A servo steers the nose wheel of a model aircraft through a pushrod, and this lever passes the rod's pull to a brass collar that is locked on the 4 mm steering shaft. From the shaft's axis, the rod's M2 pin is 22 mm out, in a clevis with a 2.2 mm slot 10 mm deep; the collar is 10.5 mm across and 5 mm tall, and lever and collar turn together in a 7.0 mm gap between two bearings. The rod pulls or pushes with up to 22 N, which is 0.48 N m at the shaft. It works inside the nose, dry, and 300 are needed a year.

The collar leaves 2 mm of the gap, and the lever must turn freely in it. I take 1.52 mm brass sheet, which leaves 0.5 mm of play in all and also enters the clevis.

Brass is chosen for the joint: it soft-solders to the brass collar over a ring of about 73 mm². At 0.48 N m the solder sees about 2.2 MPa at the rim, so no screw or key is needed. The lever's round end is 11.5 mm across, 0.5 mm larger in radius than the collar, which leaves a ledge for the solder fillet. Its 4.2 mm hole clears the shaft.

The lever tapers from 9 mm at the shaft to 6.4 mm at the eye. At the collar's edge the bending stress is about 21 MPa, so it stays stiff in steering. The outline is laser-cut. The eye is drilled 2.1 mm instead, because a round, smooth hole keeps the slack at the pin small.

The model, in CadQuery:

```python
"""Steering arm."""

import cadquery as cq

PIN_HOLE = 2.1
AXLE_D = 4
COLLAR_D = 10.5
STEER_REACH = 22
STEER_ARM_T = 1.52

arm = (
    cq.Workplane("XY")
    .circle(COLLAR_D / 2 + 0.5)
    .extrude(STEER_ARM_T)
    .union(
        cq.Workplane("XY")
        .polyline([(0, -4.5), (STEER_REACH, -3.2), (STEER_REACH, 3.2), (0, 4.5)])
        .close()
        .extrude(STEER_ARM_T)
    )
    .union(cq.Workplane("XY").center(STEER_REACH, 0).circle(3.2).extrude(STEER_ARM_T))
    .cut(cq.Workplane("XY").center(STEER_REACH, 0).circle(PIN_HOLE / 2).extrude(STEER_ARM_T))
    .cut(cq.Workplane("XY").circle(AXLE_D / 2 + 0.1).extrude(STEER_ARM_T))
)

result = arm
```
